Holder for one biconvex lens in a stacked microscope objective. Heights are behind the lens's front vertex.

- Lens: 14 mm diameter, 3.1 thick; radii 71.8 front and 16.82 rear; 13.3 mm clear at the rear. The glass must stay free of strain.
- Barrel: 20.00 mm bore. The lens's axis must lie within 0.005 mm of it.
- Spacer in front: presses at 4.16; 16.5 to 19.8 mm in diameter.
- The holder ahead has a 16.5 mm bore surrounding the space in front of the spacer. The lens ahead ends 0.2 mm before the vertex.
- Next holder: meets this one at 7.26.
- Next lens: 14.8 mm diameter, convex radius 13.91, vertex at 3.3.
- 50 N of thrust passes through; none may reach the glass.
- Make 3,000 a year.

The lens sits well ahead of the faces that locate its holder, so the cell is a ring with a neck. The 16 mm neck reaches 3.9 mm forward inside the holder ahead, 0.25 mm clear of it. Its 14.1 mm bore leaves room for cement, and a 13.3 mm stop catches the lens's rear edge.

The outer ring, 3.1 mm long, takes the thrust past the glass: 50 N over the 64 mm² of its chamfered rear face is 0.8 MPa. A 0.8 mm web joins it to the neck. Behind the web a 17.5 mm recess makes room for the next lens, whose curved face comes within 0.3 mm of the web.

The cell is turned from brass with stock left on, blackened, and the lens cemented in. The outside, 19.996 mm, and both end faces are then cut true to the lens's axis. That removes the cement's centring error.

The part in CadQuery (millimetres):

```python
"""Lens cell 2.

The origin is the lens's front vertex and +Z points forward, so the brief's heights are negative here.
Constants that end in _Z are heights above the rear end of the objective's mounting thread.
"""

from math import sqrt
import cadquery as cq

MOUNT_L = 5
TIP_Z = MOUNT_L + 59.7
CELL_PLAY = 0.004
CEMENT = 0.1
BREAK = 0.15
CELL_D = 20
LEDGE_Z = 56.4
FLANGE_L = 1.8
SPACER_L = 0.5
GUARD_L = 0.04  # the lens ahead starts this far behind the objective's tip
FRONT_LENS_L = 0.3 + 5.9
LENS_D, LENS_CLEAR, LENS_RADIUS, LENS_L = 14, 13.3, 16.82, 3.1  # rear face, convex
AIR = 0.2  # between the components
VERTEX_Z = TIP_Z - GUARD_L - AIR - FRONT_LENS_L
FACE_Z = {2: LEDGE_Z - FLANGE_L - SPACER_L, 3: 51}  # front faces of this cell and the next
RECESS_D = 17.5
STOP_L = 0.4
NECK_D, NECK_Z, FLARE_D, WEB_L = 16, 58, 14.4, 0.8  # the neck reaches into the holder ahead, clear of it

FIT_D = CELL_D - CELL_PLAY


def face(d):
    """Height of the lens's rear face at diameter d, from its front vertex."""
    return -LENS_L + LENS_RADIUS - sqrt(LENS_RADIUS ** 2 - d ** 2 / 4)


bore = LENS_D + CEMENT
stop_z = face(LENS_CLEAR)
top = NECK_Z - VERTEX_Z
front = FACE_Z[2] - VERTEX_Z
rear = FACE_Z[3] - VERTEX_Z
web = front - WEB_L

# The outside of a cell, chamfered at both ends.
outside = [
    (NECK_D, top),
    (NECK_D, front),
    (FIT_D - 2 * BREAK, front),
    (FIT_D, front - BREAK),
    (FIT_D, rear + BREAK),
    (FIT_D - 2 * BREAK, rear),
]
# The lens's seat up to its stop, and the flare behind it.
seat = [(bore, top), (bore, face(bore)), (LENS_CLEAR, stop_z), (LENS_CLEAR, stop_z - STOP_L)]
flare = [(FLARE_D, web), (RECESS_D, web), (RECESS_D, rear)]

result = (
    cq.Workplane("XZ")
    .polyline([(d / 2, z) for d, z in outside + (seat + flare)[::-1]])
    .close()
    .revolve(360, (0, 0, 0), (0, 1, 0))
)
```
